A door is locked by a chain of three links, and this is the one at each end: 240 a year. At one end it hangs on a fixed staple's leg of 12 mm rod. At the other it is dropped by hand over a second staple, which measures 44 by 12 mm across and stands out from the door. There it must lie flat, and its rod may be no thicker than 10 mm, so that a padlock fits in front.

Its inner end joins a middle link of 10 mm rod, which is 20 mm wide inside. That middle link is a closed ring when one of these is added to it. The chain may be pulled with 1,250 N and must not stretch open. It lives outdoors and is handled daily.

I take the full 10 mm of rod, in mild steel that bends and welds easily. The bends have a 16 mm radius at the rod's middle, with 52 mm straights between them. That gives an opening 74 by 22 and a link 94 long. The staple's 44 mm and the middle link's 10 mm rod take 54 of the 74, so there is slack to drop it on by hand.

Each side carries 625 N. On a 16 mm radius that is at most 10 N m at the end of the link, about 130 MPa with the curve allowed for, against a yield of 235. This holds only for a closed ring, so the butt is flash welded. I put it in the middle of one straight, 26 mm from the bend, where the welder's jaws can grip.

A closed ring cannot be joined to another, so the rod is first bent to a hook with its last bend 50° short. It is hooked on, closed, welded and then painted.

The model, in CadQuery:

```python
"""Oval link."""

import cadquery as cq

ROD = 10
OVAL_R, OVAL_STRAIGHT = 16, 52
LINK_BUTT = OVAL_STRAIGHT / 2  # from the rod's last bend to the weld
radius = OVAL_R
straight = OVAL_STRAIGHT

butt = (LINK_BUTT - straight / 2, -radius)
path = (
    cq.Workplane("XY")
    .moveTo(*butt)
    .lineTo(straight / 2, -radius)
    .threePointArc((straight / 2 + radius, 0), (straight / 2, radius))
    .lineTo(-straight / 2, radius)
    .threePointArc((-straight / 2 - radius, 0), (-straight / 2, -radius))
    .close()
)
link = cq.Workplane("YZ", origin=(*butt, 0)).circle(ROD / 2).sweep(path.val())

result = link
```
